On the back of a toy quadcopter a status light has to show as an even glow, not as a bright dot. The light sits on a circuit board 7.7 mm below the outer surface, and the opening above it is 11.4 mm across the aircraft and 5.2 mm along it, through a wall 2.0 mm thick in all, whose surface is almost flat and falls about 2° toward the tail. Inside, a rib hangs from the wall 0.1 mm beyond each side edge of the opening. The piece, one for each of 100,000 aircraft a year, is put in from inside, must end flush outside, and must not be able to drop out through the opening.

Milky polycarbonate scatters the light within the piece itself, so no film or paint is needed, and it takes knocks on an exposed back. It is injection moulded. Walls without draft would drag in the tool, so those of the body and the flange have 1°, narrowing toward the top, which moves them by less than 0.06 mm a side.

The body is 10.8 x 4.6 mm at its foot. With the draft, that leaves 0.32 mm all round at the opening's inner edge and 0.36 mm at the outer surface. Its top follows the aircraft's surface. It is solid, since a hollow from below would spoil the glow: with a face about 1.35 mm thick and 1.2 mm side walls, the hollow would lie under only 8.4 x 2.2 mm of the face, and over the walls the light would have 3.2 mm of plastic to cross, which would leave a dimmer border 1.2 mm wide. Thinner walls would only narrow it: at 0.8 mm they would still lie under more than two fifths of the face. Through the solid body the light crosses 3.0 to 3.2 mm everywhere, and a paler milky grade makes up for the thickness. Polycarbonate is commonly moulded up to about 4 mm thick; the gate must feed the body, not the thinner flange, so that pressure holds until the body sets and the top does not sink.

A flange reaches 1.3 mm beyond the body at the front and the back only. It lies against the underside of the wall, where it takes the glue and stops the window from passing outward. The sides have no flange, since the ribs leave only 0.4 mm beside the body. The piece ends about 3.2 mm below the surface, well clear of the board.

CAD program (FreeCAD, mm):

```python
"""Light window, built where it sits in the aircraft: x runs to the aircraft's left, y to its tail, z up. The outer surface is at about z = 46 here."""

import math
import FreeCAD as App
import Part
from FreeCAD import Vector

DRAFT = 1.0
ROOF_X = 20
ROOF = [(-74.4, 22, 1.6, 0), (-74.3, 28, 1.6, 0), (-74.2, 34, 1.6, 0), (-74, 39.5, 1.6, -0.6), (-72.2, 43.8, 1.6, -1.2), (-66.5, 45.4, 1, -1.2),
        (-57, 46.1, 0, -1.2), (-44, 46.2, 0, -1.2), (-22, 44.7, 0, -1.2), (2, 42.2, 0, -1.2), (28, 39.2, 0, -1.2), (47, 37, -10, -0.4),
        (56.5, 35.9, -14, 0), (60, 34.7, -13, 0), (60.7, 31, -4, 0), (60.9, 27.5, 0, 0), (61.1, 22, 0, 0)]
PANEL_T = 1.0
WINDOW_Y, WINDOW_W, WINDOW_L, WINDOW_R = -43.2, 10.8, 4.6, 1.5


def lean(height, draft=DRAFT):
    return height * math.tan(math.radians(draft))


def grown(points, by):
    """An open polygon, moved to the left of its way."""
    ways = [(Vector(*b) - Vector(*a)).normalize() for a, b in zip(points, points[1:])]
    mitres = [(a + b) * (by / (1 + a.dot(b))) for a, b in zip(ways[:1] + ways, ways + ways[-1:])]
    return [(p[0] - m.y, p[1] + m.x) for p, m in zip(points, mitres)]


def curve(points):
    """A smooth curve inside its control polygon."""
    degree = min(3, len(points) - 1)
    spans = len(points) - degree
    spline = Part.BSplineCurve()
    spline.buildFromPolesMultsKnots(points, [degree + 1] + [1] * (spans - 1) + [degree + 1],
                                    [float(k) for k in range(spans + 1)], False, degree)
    return spline.toShape()


def lines(*points):
    return [Part.LineSegment(a, b).toShape() for a, b in zip(points, points[1:])]


def outline(points, r):
    """A flat rectangle with round corners."""
    corners = []
    for before, p, after in zip(points[-1:] + points[:-1], points, points[1:] + points[:1]):
        u = (before - p).normalize()
        v = (after - p).normalize()
        corners.append((p + u * r, p + (u + v) * (r * (1 - math.sqrt(0.5))), p + v * r))
    edges = []
    for corner, following in zip(corners, corners[1:] + corners[:1]):
        edges.append(Part.Arc(*corner).toShape())
        edges += lines(corner[2], following[0])
    return Part.Wire(edges)


def block(x0, x1, y0, y1, z0, z1, r, draft=DRAFT):
    """A block with these sizes at z0, that narrows toward z1."""
    ends = [outline([Vector(x0 + e, y0 + e, z), Vector(x1 - e, y0 + e, z), Vector(x1 - e, y1 - e, z), Vector(x0 + e, y1 - e, z)], r - e)
            for z, e in ((z0, 0), (z1, lean(abs(z1 - z0), draft)))]
    return Part.makeLoft(ends, True, True)


def centred(w, y, l, z0, z1, r):
    """A block on the aircraft's middle line."""
    return block(-w / 2, w / 2, y - l / 2, y + l / 2, z0, z1, r)


def sky(wall=0.0):
    """All that lies outside the crowned back, from the nose round to the tail."""
    sections = []
    for side in (-1, 0, 1):
        x = side * ROOF_X
        line = [Vector(x, y, z) for y, z in grown([(y + dy * abs(side), z + dz * abs(side)) for y, z, dy, dz in ROOF], -wall)]
        corners = [Vector(x, 70, 21), Vector(x, 70, 56), Vector(x, -85, 56), Vector(x, -85, 21)]
        sections.append(Part.Wire([curve(line)] + lines(line[-1], *corners, line[0])))
    return Part.makeLoft(sections, True, False)


window = centred(WINDOW_W, WINDOW_Y, WINDOW_L, 42.8, 48, WINDOW_R).cut(sky())  # solid, so that no border is dimmer
flange = centred(WINDOW_W, WINDOW_Y, WINDOW_L + 2.6, 42.8, 48, 0.5).cut(sky(2 * PANEL_T + 0.03))

result = window.fuse(flange).removeSplitter()
Part.show(result)
```
